The frame of a beach rake has two posts hanging down to the tines and two arms going forward to the machine. Your part ties their corners together across the top.

From the rake's middle, the posts are 40 mm square tube centred at 185 mm to each side, and they butt against its underside. The arms meet its front face from 169 to 205 mm on each side, with their tops level with its own.

If a tine at one end catches on a root, the machine drags with 2,200 N at 535 mm below this part's centre. Assume that half of that moment, 590 N m, has to pass along it as twist to the other arm. It is dipped in the sea and stored wet. One per rake, 60 a year.

Twist calls for a closed section, and the posts are already 40 mm square, so the same section makes flush corners that weld easily. I choose 40 × 40 × 4 tube in S355, sawn to 410 mm, which ends it level with the posts' outer faces.

With a mean line 36 mm square, 590 N m gives 590,000 / (2 × 36² × 4) = 57 MPa of shear, well inside what S355 stands.

The welded frame is hot-dip galvanised, because salt water would get inside the tubes. The posts close against this tube's underside, so I drill a 14 mm hole there at 185 mm to each side. Air and zinc can then pass between posts and tube, and no sealed pocket is left to burst in the bath. The top and the sides stay whole.

The part in FreeCAD (millimetres):

```python
"""Cross tube."""

import FreeCAD as App
import Part
from FreeCAD import Vector

SIDES = (1, -1)  # right, left
TUBE = 40
TUBE_WALL = 4
POST_X = 185
VENT_HOLE = 14


def rounded_bar(length, w, h, r):
    """A bar along x, centred on the origin, with its long edges rounded."""
    bar = Part.makeBox(length, w, h, Vector(-length / 2, -w / 2, -h / 2))
    long_edges = [e for e in bar.Edges if abs(e.BoundBox.XLength - length) < 0.01]
    return bar.makeFillet(r, long_edges)


length = 2 * (POST_X + TUBE / 2)
inside = TUBE - 2 * TUBE_WALL
tube = rounded_bar(length, TUBE, TUBE, TUBE_WALL + 2).cut(rounded_bar(length, inside, inside, 2))

for side in SIDES:  # the posts vent
    tube = tube.cut(Part.makeCylinder(VENT_HOLE / 2, 10, Vector(side * POST_X, 0, -TUBE / 2 - 5)))

result = tube
Part.show(result)
```
